Job: let a fitter padlock a hinged flap over a control on a switchgear panel. Origin at the control's centre on the panel's face; x toward the hinge, z outward, mm.

The panel has a round collar Ø33, 1.5 high, about the origin, and a boss at x −27 piloted for a 2.9 tapping screw. The flap's knuckle is 28 long and turns on a Ø3 pin, 40 long, along y at x 21, z 5.5. When shut, the flap's outer face lies at z 8.6, and its slot, 4 along x by 9.8 along y, is centred at x −39.8. The padlock's shackle is 3.5 wire and passes along x. Expect tugs of 50 N on the padlock, in any direction. Indoor use. We need 1800 a year.

One sheet can do all three jobs: sit round the collar, hold the hinge pin and form the staple. I cut it from 1.5 mm S355 and bend up two ears and a tongue.

The base is a Ø42 ring with a Ø33.3 hole, so the collar locates it and one screw at x −27 is enough. The ears stand 28.4 apart inside, which leaves the knuckle 0.4 of play. They are 7 wide with round ends, and their Ø3 holes grip the pin.

The staple is 9 wide and passes the flap's slot. Its Ø5 hole is centred at z 14.5, so its lower edge at 12 stays 3.4 above the shut flap and the shackle goes in freely. A 50 N tug along x bends the staple over about 13 mm: 650 N mm on 3.4 mm³ is 190 MPa, and about 200 MPa beside the screw hole, where 8.8 mm of width remain. The worst tug, though, slants outward and toward the hinge, about midway between the two. Its lever to the screw hole is 18 mm, which makes 910 N mm. A tongue only as wide as the staple would keep 5.8 mm beside the hole, and 910 N mm on 2.18 mm³ is about 420 MPa, over the 355 at which S355 yields. So the flat tongue is 12 wide from the ring to x −31, which brings this down to about 280 MPa on 3.3 mm³; beyond, the lever is 16 mm and the staple's 9 are enough, at about 240 MPa. S355 still bears that; soft sheet would not. Yellow zinc protects it.

The model, in FreeCAD:

```python
"""Hasp base. Sits round a collar of the panel, with two hinge ears and the padlock's staple."""

import FreeCAD as App
import Part
from FreeCAD import Vector

X, Y, Z = Vector(1, 0, 0), Vector(0, 1, 0), Vector(0, 0, 1)


def thick(span):
    return span[1] - span[0]


FLOAT = 0.2
WELL_D = 33
HASP_T, HASP_D, HASP_SCREW_X, STAPLE_X, STAPLE_W, STAPLE_HOLE_H = 1.5, 42, -27, -39, 9, 14.5
HASP_TONGUE_W, HASP_TONGUE_X = 12, -31  # wider than the staple as far as here, to make up for the screw hole
HINGE_X, HINGE_H, HINGE_L, HINGE_PIN, EAR_W = 21, 5.5, 28, (3, 40), 7
SHACKLE_WIRE = 3.5


def block(x, y, z, radius=0, bends=()):
    """A box over three spans, rounded along the edges that have their middles at the bends."""
    box = Part.makeBox(thick(x), thick(y), thick(z), Vector(x[0], y[0], z[0]))
    if not radius:
        return box
    edges = [e for e in box.Edges if any((e.CenterOfMass - p).Length < 1e-6 for p in bends)]
    return box.makeFillet(radius, edges)


def round_end(centre, along, radius, thickness):
    """Upper half of a disc that stands on its centre line, with its axis along a direction."""
    middle = centre - along * (thickness / 2)
    across = along.cross(Z) * radius
    a, b = middle - across, middle + across
    arc = Part.Arc(a, middle + Z * radius, b).toShape()
    return Part.Face(Part.Wire([arc, Part.makeLine(b, a)])).extrude(along * thickness)


def drill(place, along, diameter):
    """A hole through both ways."""
    return Part.makeCylinder(diameter / 2, 2000, place - along * 1000, along)


def both(half):
    return -half, half


t = HASP_T
ear, heel = HINGE_L / 2 + FLOAT + t / 2, STAPLE_X + 3 * t

plate = Part.makeCylinder(HASP_D / 2, t)
tongue = block((heel, 0), both(STAPLE_W / 2), (0, t))
screw_pad = block((HASP_TONGUE_X, 0), both(HASP_TONGUE_W / 2), (0, t))

# Hinge ears: a sheet bent up at both ends
outer, inner = ear + t / 2, ear - t / 2
ears = block((HINGE_X - EAR_W / 2, HINGE_X + EAR_W / 2), both(outer), (0, HINGE_H),
             2 * t, [Vector(HINGE_X, y, 0) for y in both(outer)])
ears = ears.cut(block((HINGE_X - EAR_W, HINGE_X + EAR_W), both(inner), (t, 2 * HINGE_H),
                      t, [Vector(HINGE_X, y, t) for y in both(inner)]))

# Staple: a sheet bent up at its far end
outer, inner = STAPLE_X - t / 2, STAPLE_X + t / 2
staple = block((outer, heel), both(STAPLE_W / 2), (0, STAPLE_HOLE_H), 2 * t, [Vector(outer, 0, 0)])
staple = staple.cut(block((inner, heel + t), both(STAPLE_W), (t, 2 * STAPLE_HOLE_H), t, [Vector(inner, 0, t)]))

ends = [round_end(Vector(HINGE_X, y, HINGE_H), Y, EAR_W / 2, t) for y in both(ear)]
ends.append(round_end(Vector(STAPLE_X, 0, STAPLE_HOLE_H), X, STAPLE_W / 2, t))

piece = plate.multiFuse([tongue, screw_pad, ears, staple] + ends).removeSplitter()
for hole in (
    drill(Vector(0, 0, 0), Z, WELL_D + 0.3),
    drill(Vector(HASP_SCREW_X, 0, 0), Z, 3.2),
    drill(Vector(HINGE_X, 0, HINGE_H), Y, HINGE_PIN[0]),
    drill(Vector(0, 0, STAPLE_HOLE_H), X, SHACKLE_WIRE + 1.5),
):
    piece = piece.cut(hole)

result = piece.removeSplitter()
Part.show(result)
```
